The robot's camera head turns on a fixed vertical spindle. Design the base that carries its bearings and houses the wiring on top of the spindle.

Origin on the pan axis at the underside, z up.
- Two ball bearings 20 × 32 × 7 at z = 0 to 7 and 11 to 18.
- Angle sensor on a face at z = 18, screws M2.5 at (±8, 16.5). A cable driver is held there by an M3, 24 mm from the axis at -55 degrees.
- These parts and their leads reach z = 32.
- Upright at x = -34, 72 mm wide: M4 screws at (y, z) = (±21, 11) and (21, 29), cable hole 13 mm at (-19, 25).
- Gear cover below: M3 at (-29, ±30).
- Flat lid above: M3 at (-29, ±30) and (58.5, 0).
- Button screw M3 × 6 on the outside at (47.6, -29.5, 7), square to the surface.

Rough driving puts about 15 N m on the bearings. IP65; 25 a year.

Both bearing seats must share one axis, parallel to the upright's face, so I mill the base from one block of 6061.

In plan it is 72 mm wide, like the upright, flat at x = -34 and closed by a half round of 36 mm radius. That reaches x = 63 and takes in the far lid screw. It is 37 mm high, which leaves 5 mm over the wiring.

Up to z = 18 it stays mostly solid. The bearings press into 31.99 mm seats from below and above, against a 4 mm land. Their centres are only 11 mm apart, so 15 N m makes 1.4 kN on each, about 6 MPa on the seat. A round pocket beside them saves weight.

Above, the room has 2.5 mm walls, but 10 mm at the flat end for the M4 threads. A 9 mm boss carries the far lid screw. One more M3 thread stands in the round end.

The part in CadQuery (millimetres):

```python
"""Head base. The underside lies at z = 90 here, which is z = 0 in the brief."""

import math
import cadquery as cq

# x: the robot's left; y: its tail


def polar(radius, degrees):
    return radius * math.cos(math.radians(degrees)), radius * math.sin(math.radians(degrees))


LEAD_IN = 0.4
PRESS = 0.01  # interference of the bearing seats: k5 and M7
PITCH = {2.5: 0.45, 3: 0.5, 4: 0.7}
SENSOR_OFFSET, SENSOR_SCREWS = 16.5, (-8, 8)
DRIVER_REACH = 24
DRIVER_ANGLE = -55
BASE_Z = (90, 127)
HEAD_HALF_DEPTH = 36
UPRIGHT_X = (-74, -34)
BASE_END = 27
PAN_SHELF = 108
BASE_SCREWS = [(-21, 101), (21, 101), (21, 119)]
BASE_CABLE_HOLE = (-19, 115)
FACE_SCREW_Z = 97
BASE_SCREW_ANGLE = -55
BASE_LID_SCREWS = [(-29, 30), (-29, -30), (BASE_END + 31.5, 0)]
GEAR_COVER_SCREWS = [(-68, 24), (-68, -24), (-29, 30), (-29, -30)]


def drill(part, plane, points, diameter, depth):
    """Blind holes; the sign of the depth is the way along the plane's normal."""
    return part.copyWorkplane(plane).pushPoints(points).circle(diameter / 2).cutBlind(depth)


def tap(part, plane, points, size, depth):
    """A blind thread, with the core hole running on under it."""
    part = drill(part, plane, points, size, depth)
    core_depth = depth + math.copysign(2 * PITCH[size], depth)
    return drill(part, plane, points, size - PITCH[size], core_depth)


def base_plan(z, inset=0, start=UPRIGHT_X[1], end=BASE_END):
    r = HEAD_HALF_DEPTH - inset
    return (
        cq.Workplane("XY", origin=(0, 0, z))
        .moveTo(start, -r)
        .lineTo(end, -r)
        .threePointArc((end + r, 0), (end, r))
        .lineTo(start, r)
        .close()
    )


def base_screw():
    """Its place on the round end, and the way out."""
    out = cq.Vector(*polar(1, BASE_SCREW_ANGLE), 0)
    return cq.Vector(BASE_END, 0, FACE_SCREW_Z) + out * HEAD_HALF_DEPTH, out


low, high = BASE_Z
shelf, (screw, out) = PAN_SHELF, base_screw()

underside = cq.Workplane("XY", origin=(0, 0, low))
floor = cq.Workplane("XY", origin=(0, 0, shelf))
top = cq.Workplane("XY", origin=(0, 0, high))
side = cq.Workplane("YZ", origin=(UPRIGHT_X[1], 0, 0))
round_end = cq.Workplane(cq.Plane(origin=screw, xDir=(0, 0, 1), normal=out))

# The room above the shelf, with a boss left standing for the lid screw
room = (
    base_plan(shelf, 2.5, UPRIGHT_X[1] + 10)
    .extrude(high - shelf)
    .cut(floor.pushPoints(BASE_LID_SCREWS[2:]).circle(9 / 2).extrude(high - shelf))
    .edges("|Z")
    .edges("<X or >X")
    .fillet(4.5)
)

# The pan bore: a bearing seat with a lead-in at each end
seat = (32 - PRESS) / 2
bore = (
    cq.Workplane("XZ")
    .polyline(
        [
            (0, low),
            (seat + LEAD_IN, low),
            (seat, low + LEAD_IN),
            (seat, low + 7),
            (28 / 2, low + 7),
            (28 / 2, shelf - 7),
            (seat, shelf - 7),
            (seat, shelf - LEAD_IN),
            (seat + LEAD_IN, shelf),
            (0, shelf),
        ]
    )
    .close()
    .revolve(360, (0, 0), (0, 1))
)

base = base_plan(low).extrude(high - low).cut(room).cut(bore)
base = drill(base, floor, [(BASE_END + 9.5, 0)], 33, -(shelf - low - 2.5))
base = tap(base, floor, [(x, SENSOR_OFFSET) for x in SENSOR_SCREWS], 2.5, -4.5)
base = tap(base, floor, [polar(DRIVER_REACH, DRIVER_ANGLE)], 3, -7.5)
base = drill(base, side, [BASE_CABLE_HOLE], 13, 10)
base = tap(base, side, BASE_SCREWS[:2], 4, 7.2)
base = drill(base, side, BASE_SCREWS[2:], 4, 10)
base = tap(base, top, BASE_LID_SCREWS, 3, -7)
base = tap(base, underside, GEAR_COVER_SCREWS[2:], 3, 6)
base = tap(base, round_end, [(0, 0)], 3, -7)

result = base
```
